The sliding upper half of a telescopic leg, driven by a screw inside it.

- Datum: centre of the upper joint; z points up, so the rod hangs below.
- Joint: a 16 mm cube on a Ø6 pin, 24.4 mm long; it swings 60° each way.
- The rod slides and twists in a Ø25.4 bore.
- Fully retracted, its lower end lands on a ledge at z −126, Ø22.2 inside.
- Inside it is bonded an aluminium sleeve that carries the screw's nut: Ø21.8, from z −117 to −22.3, with a 1.5 mm chamfer at the top and a slot 4 mm wide and 6 mm deep across its top end. The sleeve must bring thrust and torque into the rod up there, where it is coolest.
- Above the sleeve a Ø13 passage is needed, for the screw's tip, its Ø9 stop washer and the tube that presses the nut's sprung half home while the rod is wound on.
- Load: 120 N push or pull. The sleeve warms the rod to about 61 °C.
- 120 a year.

The rod is a thin skin over the sleeve with a fork on top. It is printed in PETG, upright, so that its outside and bore come out round. Outside it is Ø25, for 0.4 mm of play in the guide. The Ø22.2 bore leaves 0.2 mm a side for epoxy and a 1.4 mm wall, whose end lands on the ledge.

At the top the bore narrows through a 45° seat to Ø13.5. The sleeve's chamfer pushes on this seat. Two keys, 3.8 mm wide, fill the ends of its slot and take the torque. Seat and keys rise at 45° and need no support.

The ears are 16.3 mm apart and 11 mm wide, and are reamed in line. Upright printing has a price: pull crosses the layers. At the pin hole 120 N acts on four strips of about 2.5 × 3.5 mm, which is 3.4 MPa. I accept that for the round bore.

The part in FreeCAD (millimetres):

```python
"""Rod. Its origin is the upper joint's centre."""

import math
import FreeCAD as App
import Part
from FreeCAD import Vector

LEG_MIN = 200
STROKE = 80
SEAM = 0.2  # gap a side round the sleeve, and the keys' play in all
LEAD_IN = 0.5  # the keys begin this far above the floor of the sleeve's slot
FORK_GAP = 16.3
FORK_D = 25
EAR_W = 11
FORK_DEPTH = 14
FORK_FLARE = 0.8
PIN_D = 6
EAR_ROOT = 11.5  # the ears' root radii begin beyond the sweep of the block's corners
FLANGE_Z = 72
PILOT_H = 2
SCREW_L = 113.5
NUT_FLANGE_T = 3.5
NUT_SET_L = 26
SPRING_BORE = 13.5
NUT_Z = FLANGE_Z + SCREW_L - STROKE - NUT_SET_L - LEG_MIN  # from the upper joint's centre
ROD_FOOT = FLANGE_Z + PILOT_H - LEG_MIN
ROD_SHOULDER, ROD_LEAD_IN = 15, 0.3
ROD_BORE, ROD_BORE_TOP = 22.2, -24  # it ends in a 45 degree seat under the fork
NUT_SEAT = NUT_Z + NUT_FLANGE_T
NUT_SLEEVE_BORE = 18
NUT_SLEEVE_CONE = 1.5
NUT_SLEEVE_L = ROD_BORE_TOP + SEAM + NUT_SLEEVE_CONE - NUT_SEAT
KEY_W = 4
KEY_DEPTH = 6


def pin_lead_ins(axis, d, start):
    """Cones that open both ends of a pin's hole along the axis, from start outward."""
    return [Part.makeCone(d / 2, d / 2 + 1, 1, axis * (side * start), axis * side) for side in (-1, 1)]


def fork_gap(floor):
    """The room between two ears, with root radii at the floor and a flared mouth beyond the pin."""
    up = -math.copysign(1, floor)
    tip = up * EAR_W / 2
    y, r = FORK_GAP / 2, abs(floor) - EAR_ROOT
    bend = r * (1 - math.sqrt(0.5))
    root = floor + up * r
    right = Part.Arc(Vector(0, y - r, floor), Vector(0, y - bend, floor + up * bend), Vector(0, y, root))
    left = Part.Arc(Vector(0, -y, root), Vector(0, bend - y, floor + up * bend), Vector(0, r - y, floor))
    half = [(y, tip - up * FORK_FLARE), (y + 2 * FORK_FLARE, tip + up * FORK_FLARE)]
    corners = [(y, root), *half, *[(-y, z) for y, z in reversed(half)], (-y, root)]
    sides = Part.makePolygon([Vector(0, y, z) for y, z in corners])
    base = Part.LineSegment(Vector(0, r - y, floor), Vector(0, y - r, floor))
    return Part.Face(Part.Wire([base.toShape(), right.toShape(), *sides.Edges, left.toShape()]))


def fork_ears(length):
    """Two ears on a pin along y, cut from the fork's round; they run from the pin by length along z."""
    x, y = EAR_W / 2, -FORK_D
    tip = -math.copysign(EAR_W / 2, length)
    end = Part.Arc(Vector(x, y, 0), Vector(0, y, tip), Vector(-x, y, 0)).toShape()
    sides = Part.makePolygon([Vector(-x, y, 0), Vector(-x, y, length), Vector(x, y, length), Vector(x, y, 0)])
    ears = Part.Face(Part.Wire([end, *sides.Edges])).extrude(Vector(0, 2 * FORK_D, 0))
    ears = ears.common(Part.makeCylinder(FORK_D / 2, 4 * FORK_DEPTH, Vector(0, 0, -2 * FORK_DEPTH)))
    ears = ears.cut(Part.makeCylinder(PIN_D / 2, 2 * FORK_D, Vector(0, -FORK_D, 0), Vector(0, 1, 0)))
    ears = ears.cut(fork_gap(length).translated(Vector(-FORK_D, 0, 0)).extrude(Vector(2 * FORK_D, 0, 0)))
    for cone in pin_lead_ins(Vector(0, 1, 0), PIN_D, FORK_D / 2 - FORK_FLARE):
        ears = ears.cut(cone)
    return ears


seat, key_foot = (ROD_BORE - SPRING_BORE) / 2, NUT_SEAT + NUT_SLEEVE_L - KEY_DEPTH + LEAD_IN
rod = Part.makeCylinder(FORK_D / 2, -ROD_FOOT - ROD_SHOULDER, Vector(0, 0, ROD_FOOT))
rod = rod.fuse(fork_ears(-ROD_SHOULDER)).removeSplitter()

# room for the nut sleeve
room = Part.makeCylinder(ROD_BORE / 2, ROD_BORE_TOP - ROD_FOOT, Vector(0, 0, ROD_FOOT))
room = room.multiFuse([
    Part.makeCone(ROD_BORE / 2, SPRING_BORE / 2, seat, Vector(0, 0, ROD_BORE_TOP)),
    Part.makeCylinder(SPRING_BORE / 2, -ROD_BORE_TOP - seat, Vector(0, 0, ROD_BORE_TOP + seat)),
]).removeSplitter()

# two keys stay standing in it; their 45 degree feet run on into the wall
key_y = (KEY_W - SEAM) / 2
key = [
    (FORK_D / 2, key_foot - (FORK_D - ROD_BORE) / 2),
    (FORK_D / 2, 0),
    (NUT_SLEEVE_BORE / 2, 0),
    (NUT_SLEEVE_BORE / 2, key_foot + (ROD_BORE - NUT_SLEEVE_BORE) / 2),
]
for side in (-1, 1):
    profile = Part.makePolygon([Vector(side * x, -key_y, z) for x, z in [*key, key[0]]])
    room = room.cut(Part.Face(profile).extrude(Vector(0, 2 * key_y, 0)))

rod = rod.cut(room).removeSplitter()
rod = rod.makeChamfer(ROD_LEAD_IN, [e for e in rod.Edges if e.CenterOfMass.z < ROD_FOOT + 0.01])

result = rod
Part.show(result)
```
